- Joins the last motor and last reducer of a robot arm to its wrist, all on one axis. Datum: the wrist collar's front face.
- Collar: Ø56 bore, 4 mm deep; eight M3 threads on Ø64.
- Motor, from behind: Ø30 pilot 2.5 mm long, two M4 screws on Ø46, shaft 20 mm long.
- Reducer, in front: Ø70 flange 7 mm thick, Ø30 boss 2 mm long, eight M3 clearance holes on Ø64. The shaft has to reach into it.
- A sleeve of Ø72 bore covers the reducer and is held here by three radial set screws.
- The motor's earth wire must reach the wrist casting through this part.
- Peak torque 17 Nm; 300 a year.

Motor and reducer have the same Ø30 pilot size, so one through bore takes both and puts them in line. The two pilots use 4.5 mm of its 9 mm length.

The part is a ring: a 7 mm flange and a 2 mm spigot that fits the collar's Ø56 bore with 0.03 mm play. The flange's rim is Ø71.97, which centres the sleeve and gives its set screws something to bear on.

Eight through holes let the reducer's screws run on into the collar and clamp the adapter between the two. 17 Nm at 32 mm radius is 530 N, or 66 N of friction per screw. The motor's two M4 threads go right through, 9 mm long. At 9 mm thick, the ring leaves 11 mm of motor shaft for the reducer.

It is turned from 6061 and left bare, since anodising would insulate the wrist from earth.

The part in build123d (millimetres):

```python
"""Wrist adapter. z points from the motor to the reducer; the collar's front face is at z = 54."""

import math
from collections import namedtuple
from build123d import *

LEAD_IN = 0.5
FIT = 0.03
PITCH = {2.5: 0.45, 3: 0.5, 4: 0.7, 5: 0.8, 6: 1.0, 8: 1.25, 10: 1.0, 16: 1.5}
CLEAR = {3: 3.4, 4: 4.5, 5: 5.5, 6: 6.6, 8: 9, 10: 11}
COLLAR_END = 54
WRIST_MOUTH = 56
SLEEVE_BORE = 72
ADAPTER_T, ADAPTER_SPIGOT = 7, 2
J5_BOLTS = 74
Seal = namedtuple("Seal", "shaft d width")
Unit = namedtuple("Unit", "size teeth d t ring_d ring_t bolts count m ring_bolts ring_count recess bore shaft tail o_ring hole seal grams")
J5_UNIT = Unit(17, 100, 80, 8, 60, 8.5, J5_BOLTS, 12, 3, 52, 12, 1.5, 0, 8, 15, 42, 36, Seal(60, 68, 4), (105, 85, 180, 90))
J6_UNIT = Unit(14, 50, 70, 7, 54, 12, 64, 8, 3, 47, 8, 2, 8, 14, 0, 36, 0, Seal(54, 62, 4), (65, 75, 200, 60))
Motor = namedtuple("Motor", "watts frame pilot pilot_t bolts count m flange shaft shaft_length stator brake encoder socket grams")
MOTOR_100 = Motor(100, 40, 30, 2.5, 46, 2, 4, 5, 8, 20, 54, 26, 16, 54, 640)
MOTOR_50 = MOTOR_100._replace(watts=50, stator=42, socket=52, grams=530)
Holes = namedtuple("Holes", "face spots d depth kind head", defaults=("drill", None))
Seat = namedtuple("Seat", "face d depth lead", defaults=(LEAD_IN,))


def face(origin, normal, u):
    return Plane(origin=origin, x_dir=u, z_dir=normal)


def polar(r, angle):
    return (r * math.cos(math.radians(angle)), r * math.sin(math.radians(angle)))


def circle_of(d, count, start=0):
    return tuple(polar(d / 2, start + 360 * k / count) for k in range(count))


def outline(points, radius=0):
    turning = sum(a[0] * b[1] - a[1] * b[0] for a, b in zip(points, [*points[1:], points[0]]))
    with BuildSketch() as sketch:
        Polygon(*(points if turning > 0 else points[::-1]), align=None)
        if radius:
            fillet(sketch.vertices(), radius)
    return sketch.sketch


def chamfered(profile):
    """A corner with a third number is broken by that much."""
    points = []
    for before, corner, after in zip(profile[-1:] + profile[:-1], profile, profile[1:] + profile[:1]):
        if len(corner) < 3 or not corner[2]:
            points.append(tuple(corner[:2]))
            continue
        for other in (before, after):
            share = corner[2] / math.dist(corner[:2], other[:2])
            points.append(tuple(c + (o - c) * share for c, o in zip(corner[:2], other)))
    return points


def spin(profile, plane=Plane.XY, mode=Mode.ADD):
    """Revolves (r, z) corners about a plane's z."""
    section = face(plane.origin, -plane.y_dir, plane.x_dir)
    revolve(section * outline(chamfered(profile)), Axis(plane.origin, plane.z_dir), mode=mode)


def drill_depth(holes):
    return holes.depth + (3 * PITCH[holes.d] if holes.kind == "tap" else 0)


def cut(*features):
    for f in features:
        if isinstance(f, Seat):
            r = f.d / 2
            mouth = [(r, -f.lead), (r + f.lead, 0)] if f.lead else []
            spin([(0, -f.depth), (r, -f.depth), *mouth, (r + f.lead, 1), (0, 1)], f.face, Mode.SUBTRACT)
            continue
        r = f.d / 2
        low = [(0, -drill_depth(f)), (r - PITCH[f.d] / 2, -drill_depth(f)), (r - PITCH[f.d] / 2, -f.depth)] if f.kind == "tap" else [(0, -f.depth)]
        top = [(r, -f.head[1]), (f.head[0] / 2, -f.head[1]), (f.head[0] / 2, 0)] if f.head else [(r, 0)]
        with BuildPart() as tool:
            spin([*low, (r, -f.depth), *top, (0, 0)])
        with Locations(f.face), Locations(*f.spots):
            add(tool.part, mode=Mode.SUBTRACT)


def flange_spots(unit, count=None):
    return circle_of(unit.bolts, count or unit.count, 0 if unit is J5_UNIT else 180 / unit.count)


ADAPTER_END = COLLAR_END + ADAPTER_T
ADAPTER_PROFILE = [(MOTOR_50.pilot / 2, COLLAR_END - ADAPTER_SPIGOT, LEAD_IN), ((WRIST_MOUTH - FIT) / 2, COLLAR_END - ADAPTER_SPIGOT, LEAD_IN), ((WRIST_MOUTH - FIT) / 2, COLLAR_END),
                   ((SLEEVE_BORE - FIT) / 2, COLLAR_END, 0.3), ((SLEEVE_BORE - FIT) / 2, ADAPTER_END, LEAD_IN), (MOTOR_50.pilot / 2, ADAPTER_END, LEAD_IN)]
ADAPTER_CUTS = [Holes(Plane.XY.offset(ADAPTER_END), flange_spots(J6_UNIT), CLEAR[3], ADAPTER_T),
                Holes(Plane.XY.offset(ADAPTER_END), circle_of(MOTOR_50.bolts, 2, 135), MOTOR_50.m, ADAPTER_T + ADAPTER_SPIGOT, "tap through")]
profile = ADAPTER_PROFILE
cuts = ADAPTER_CUTS

with BuildPart() as part:
    spin(profile)
    cut(*cuts)

result = part.part
```
